At the rear of a low delivery robot a laser scanner looks out through a slot under the deck. This piece is the slot's floor: it keeps dirt off the electrics and joins the sheet skirt to the frame.

Seen from the robot's middle, with y to the rear, the skirt's inner faces lie at x = ±298 and y = 490.5, with 78 mm corners. Between x = ±114 the skirt steps in to y = 466; between x = ±92 it is open, and a service panel closes it, with its inner face at y = 468. The slot starts at y = 165, at the rear face of a cross member of the frame that stands up to the deck over nearly the whole width. The frame's rails offer M5 threads at x = ±110, y = 208 and 340. Two 32 mm posts at x = ±66, y = 340, and the scanner's 46 mm head at y = 440, come up through it. A circuit board 170 wide, from y = 170 to 246, must stay reachable from above. It carries only the hood's own 5 kg when lifted. 300 a year.

The scanner looks out just above this floor, so it has to be flat and thin. I cut it from 2 mm 5052 sheet, which welds to the skirt. The outline follows the skirt's inside with 0.1 mm of play, so the sheet holds the skirt's shape while it is tacked.

Everything that comes up from the frame gets room for what welding pulls out of place. The posts have 35 mm holes, 1.5 clear all round, the scanner's head has 48, and the M5 screws have 6.6.

Behind the scanner's hole no skirt backs the sheet. A rear edge that ran straight across at y = 465.9 would leave a strip only 1.9 mm wide there, less than the sheet's thickness, and it would bend easily in handling. So between x = ±91 the edge runs on to y = 467.5: that leaves 3.5 mm of sheet, 0.5 mm to the service panel and 1 mm to the skirt's ends.

The board decides the large cut-out. It is 184 wide and open towards the middle of the robot, and runs back to y = 300. The board lifts out with 7 mm to spare on each side, and a separate lid can close the opening. The screws stay 18 mm from its edge.

The part in CadQuery (millimetres):

```python
"""Rear cover."""

import cadquery as cq

LENGTH = 985
WIDTH = 600
SIDES = (1, -1)  # right (+x), then left
INNER_RIB_X = 66
POST_Y = 340
SKIRT_R = 80
SHEET = 2
WELD_GAP = 1.5  # room for what welding pulls out of place
WAIST = 165  # the skirt rises to the deck from -WAIST to WAIST; the scan slots lie beyond
RECESS_X = 112
RECESS_Y = 468
RECESS_LIP = 20  # the skirt's ends reach so far in behind the service panel
LIP_GAP = 1  # from the rear edge's tongue to the skirt's ends
PANEL_GAP = 0.5  # and to the service panel
HATCH_X = 92
HATCH_Y = 300
PLAY = 0.2
RAIL_X = 110
POST_D = 32
HOOD_SCREW_Y = (208, 340)
LIDAR_Y = 440
LIDAR_HEAD = 46
WIDE = {4: 5.5, 5: 6.6}  # clearance holes between bent or welded pieces


def mirrored(half):
    """The corners of a half and of its mirror image across x = 0."""
    return half + [(-c[0], *c[1:]) for c in reversed(half)]


inset = SHEET + PLAY / 2
tongue = RECESS_X - RECESS_LIP - LIP_GAP  # half its width; it leaves more sheet behind the scanner's hole

# corners (x, y) or (x, y, radius)
corners = mirrored([
    (HATCH_X, HATCH_Y, 8),
    (HATCH_X, WAIST + WELD_GAP, 3),
    (WIDTH / 2 - inset, WAIST + WELD_GAP),
    (WIDTH / 2 - inset, LENGTH / 2 - inset, SKIRT_R - inset),
    (RECESS_X + inset, LENGTH / 2 - inset, SHEET),
    (RECESS_X + inset, RECESS_Y - inset, 2 * SHEET),
    (tongue, RECESS_Y - inset),
    (tongue, RECESS_Y - PANEL_GAP),
])

lid = cq.Workplane("XY").polyline([c[:2] for c in corners]).close().extrude(SHEET)
for x, y, radius in (c for c in corners if len(c) > 2):
    lid = lid.edges("|Z").edges(cq.selectors.NearestToPointSelector((x, y, SHEET / 2))).fillet(radius)

lid = (
    lid.faces(">Z").workplane(origin=(0, 0, SHEET))
    .pushPoints([(0, LIDAR_Y)]).hole(LIDAR_HEAD + 2)
    .pushPoints([(s * INNER_RIB_X, POST_Y) for s in SIDES]).hole(POST_D + 2 * WELD_GAP)
    .pushPoints([(s * RAIL_X, y) for s in SIDES for y in HOOD_SCREW_Y]).hole(WIDE[5])
)

result = lid
```
